Through the front of a winch box the operator should see how the rope lies on its drum, while rain and bark stay out. Design the window.

It lies on the front face of a steel frame. Datum: the centreline and the frame's top edge. The frame's opening begins 30 mm down. The frame has M6 threads 16 mm down, on the centreline and 81 mm either side. Two steel gussets, 216 mm apart inside, run down both sides of the view and stand further forward towards the bottom. A roof over the rope's rollers closes the view 272 mm down. Between the gussets, 25 mm behind the frame's front face, stands a steel wall; the view passes its window, 176 mm wide and from 70 to 250 mm down.

The rope doesn't touch the window, but twigs do. Summer and winter are about 50 °C apart. It should be quick to replace. 15 a year.

A flat pane is the simplest thing to replace, so I hang it by the three M6 screws at its top and leave it free below. It is 208 mm wide, with 4 mm to each gusset, and 262 mm high, from 3 mm below the frame's top edge to about 7 mm above the roof. Rain and bark that pass these gaps meet the wall behind, beside or below its window. A twig that pushes the free lower edge back brings it to rest on that wall after 25 mm, which bends the acrylic to about 9 MPa; it breaks at about 70.

I choose tinted acrylic, 4 mm thick. A laser cuts outline and holes in one go and leaves a smooth edge. Acrylic cracks under a hard blow where polycarbonate would not. The gussets stand ahead of the lower part and take most knocks, and a new pane needs only three screws.

Heat decides the holes. Over 50 °C acrylic grows about 0.24 mm more than steel between the middle screw and an outer one. Holes of 6.6 mm leave 0.3 mm round each screw, enough if the screws are only snug. The corners have a 4 mm radius, so that no crack starts there.

The part in CadQuery (millimetres):

```python
"""Nose pane.

x = 0 is the centreline; y is the height above the ground, with the frame's top edge at y = 1140.
"""

import cadquery as cq

CLEAR = {3: 3.4, 4: 4.5, 6: 6.6, 8: 9, 10: 11, 12: 13.5, 16: 17.5, 20: 22}
NOSE_Z = (725, 1140)
GUSSET_Y = 108
PANE_Z = 875
PANE = 4


def row(count, pitch):
    """Evenly spaced values about zero."""
    return [(k - (count - 1) / 2) * pitch for k in range(count)]


PANE_SCREWS = [(y, NOSE_Z[1] - 16) for y in row(3, 81)]
width = 2 * (GUSSET_Y - 4)
height = NOSE_Z[1] - 3 - PANE_Z

result = (
    cq.Workplane("XY")
    .center(0, PANE_Z + height / 2)
    .rect(width, height)
    .extrude(PANE)
    .edges("|Z")
    .fillet(4)
    .cut(cq.Workplane("XY").pushPoints(PANE_SCREWS).circle(CLEAR[6] / 2).extrude(PANE))
)
```
